Two of these, one at each end of a timing pulley, stop an 8 mm pitch belt from walking off at up to 6000 rpm, so 40,000 are needed a year. The datum is the end face of the pulley's teeth, which reaches from 56.6 mm diameter at the roots to 62.3 mm at the tips; inside it a 53.9 mm hub stands 2.3 mm proud, and some of that height must stay free to hold the part. The belt's back runs at about 67 mm diameter, and its edge rubs lightly and must not be cut.

A belt edge that rubs all day wears soft metal, so this is a steel ring, blanked and flared from 1.5 mm DC01 and zinc plated. The thickness leaves 0.8 mm of the hub above it, enough to be staked over.

The 54 mm bore slips onto the hub with 0.1 mm of play. The ring lies flat on the ends of the teeth out to about 61.5 mm, just short of the tips. From there it flares 10° away from the belt, so that an edge which wanders is led back in and meets no sharp rim. The bend is rounded with a 6 mm radius on the belt's side. At 68 mm the rim stands about 0.5 mm above the belt's back.

CAD program (build123d, mm):

```python
"""Guide flange."""

import math
from build123d import *

CORE_DRAFT = 3
GUIDE_OD, GUIDE_ID, GUIDE_T, GUIDE_FLAT, GUIDE_FLARE = 68, 54, 1.5, 62.5, 10


def lean(height, angle=CORE_DRAFT):
    return height * math.tan(math.radians(angle))


def guide_profile(inner, outer):
    """A guide flange's section from radius to radius: flat on the teeth, then flared away from the belt."""
    knee = GUIDE_FLAT / 2
    rise = lean(outer - knee, GUIDE_FLARE)
    return [(inner, 0), (knee, 0), (outer, rise), (outer, rise + GUIDE_T / math.cos(math.radians(GUIDE_FLARE))), (knee - lean(GUIDE_T, GUIDE_FLARE / 2), GUIDE_T), (inner, GUIDE_T)]


with BuildPart() as flange:
    with BuildSketch(Plane.XZ) as profile:
        Polygon(*guide_profile(GUIDE_ID / 2, GUIDE_OD / 2), align=None)
        for k, radius in ((1, 4 * GUIDE_T), (4, 3 * GUIDE_T)):
            fillet(profile.vertices().sort_by_distance(guide_profile(GUIDE_ID / 2, GUIDE_OD / 2)[k])[0], radius)
    revolve(axis=Axis.Z)

result = flange.part
```
